Please design the floor of a plate holder in a pool chlorinator. Six loose titanium plates, 13 g each, would drop out without it, and three fixed ones need guiding at the foot.

The holder is an ABS duct, 75.4 x 53 mm, open below; its lower edge is the datum plane. The plates stand along its length, nine of them at 3.5 mm pitch about the middle, 0.91 mm thick and up to 70 mm long. Their lower edges end 0.3 mm above the plane. Stray current from plate to plate round those edges should be kept low.

The holder's long sides have four barbs, at 31 mm either way from the middle. Each is 4.4 mm wide and 0.8 mm proud, with its flat catch 8 mm above the plane and a slope below it. There are 4 mm of room under the plane.

It is fitted once, by hand, with no tools. Warm, chlorinated salt water; 20,000 a year.

It is moulded in ABS, like the duct it closes, so both swell and shrink alike. The floor is 2.5 mm thick, which leaves 1.5 mm of the room below.

Ten ridges, 2 mm high, form a 1.15 mm groove for each plate. They guide the feet of the plates and cover their lower edges, so less current slips round. Sloping flanks let a plate that stands a little off find its groove.

Four loops, 11 mm wide and 1.8 mm thick, rise 11 mm along the holder's sides and snap over the barbs. Each has to spring out 0.7 mm. At the lower edge of its bar, 8.3 mm up, that bends it by 1.5 x 1.8 x 0.7 / 8.3² = 2.7%. ABS takes that once, not often, so the floor isn't meant to come off again.

The loops' windows run down through the floor. A core can then form them from below, and the mould needs no slides. Their edges lean 3 degrees, where core and cavity shut on each other.

The part in FreeCAD (millimetres):

```python
"""Retainer. The carrier is the plate holder; its lower edge, the datum plane, lies at z = -105, and +z is up."""

import math

import FreeCAD as App
import Part
from FreeCAD import Vector

PIN_DRAFT = 0.6
PLAY = 0.3  # between mouldings
SHUT_OFF = 3  # a window's edges lean so much where the mould's halves shut on each other in it
PLATES = 9
PLATE_PITCH = 3.5
PLATE_L = 70
CARRIER_L, CARRIER_W, CARRIER_Z, CARRIER_T = 75.4, 53, -105, 2.5
SLOT_W, RIDGE_H, RIDGE_ANGLE = 1.15, 2, 70  # the ridges' flanks lead a plate in from 0.8 aside
LATCH_X = 31
LATCH_W = 11
LATCH_H = 11
LATCH_T = 1.8
BARB_W = 4.4
BARB_Z = -97


def rectangle(length, width, z):
    x, y = length / 2, width / 2
    return Part.makePolygon([Vector(-x, -y, z), Vector(x, -y, z), Vector(x, y, z), Vector(-x, y, z), Vector(-x, -y, z)])


def rounded_plate(length, width, radius):
    """A plate of the carrier's thickness with its top at CARRIER_Z."""
    plate = Part.makeBox(length, width, CARRIER_T, Vector(-length / 2, -width / 2, CARRIER_Z - CARRIER_T))
    return plate.makeFillet(radius, [e for e in plate.Edges if e.BoundBox.ZLength > CARRIER_T / 2])


def at_latches(shape, y):
    """Copies of a shape at the four latches."""
    return [shape.translated(Vector(sx * LATCH_X, sy * y, 0)) for sx in (-1, 1) for sy in (-1, 1)]


def ridges(start, end):
    """The ridges that form a groove for each plate, between two places along x; their roots lie at z = 0."""
    root = (PLATE_PITCH - SLOT_W) / 2
    crest = root - RIDGE_H / math.tan(math.radians(RIDGE_ANGLE))
    shapes = []
    for i in range(PLATES + 1):
        y = (i - PLATES / 2) * PLATE_PITCH
        profile = Part.makePolygon([
            Vector(start, y - root, 0),
            Vector(start, y + root, 0),
            Vector(start, y + crest, RIDGE_H),
            Vector(start, y - crest, RIDGE_H),
            Vector(start, y - root, 0),
        ])
        shapes.append(Part.Face(profile).extrude(Vector(end - start, 0, 0)))
    return shapes


def latch_windows():
    z_top, z_bottom = BARB_Z + PLAY, CARRIER_Z - CARRIER_T
    length, width = BARB_W + 2 * PLAY, LATCH_T + 2 * PLAY
    lean = (z_top - z_bottom) * math.tan(math.radians(SHUT_OFF))
    window = Part.makeLoft([
        rectangle(length + 2 * lean, width + 2 * lean, z_bottom),
        rectangle(length, width, z_top),
    ], True, True)
    return at_latches(window, (CARRIER_W + 0.2 + LATCH_T) / 2)


inner, top = CARRIER_W / 2 + 0.1, CARRIER_Z + LATCH_H
floor = rounded_plate(CARRIER_L, CARRIER_W - PLAY, 1)
pad = rounded_plate(LATCH_W + 0.6, 2 * (inner + LATCH_T) + 0.6, 0.3)
pads = [pad.translated(Vector(x, 0, 0)) for x in (-LATCH_X, LATCH_X)]
grooves = [r.translated(Vector(0, 0, CARRIER_Z)) for r in ridges(-PLATE_L / 2, PLATE_L / 2)]

# Four loops snap over the carrier's barbs; their windows run out through the floor.
draft = LATCH_H * math.tan(math.radians(PIN_DRAFT))
x, y = LATCH_W / 2, LATCH_T / 2
# The wedge narrows along y, so it is stood up to narrow along z.
latch = Part.makeWedge(-x, 0, -y, -y + draft, -x + draft, x, LATCH_H, y, y - draft, x - draft)
latch.Placement = App.Placement(Vector(0, 0, CARRIER_Z), App.Rotation(Vector(1, 0, 0), 90))
latch = latch.makeFillet(2, [
    e for e in latch.Edges
    if abs(e.CenterOfMass.z - top) < 0.1 and abs(e.CenterOfMass.x) > 1
])
latches = at_latches(latch, inner + LATCH_T / 2)

part = floor.multiFuse(pads + grooves + latches).removeSplitter()
result = part.cut(latch_windows())
Part.show(result)
```
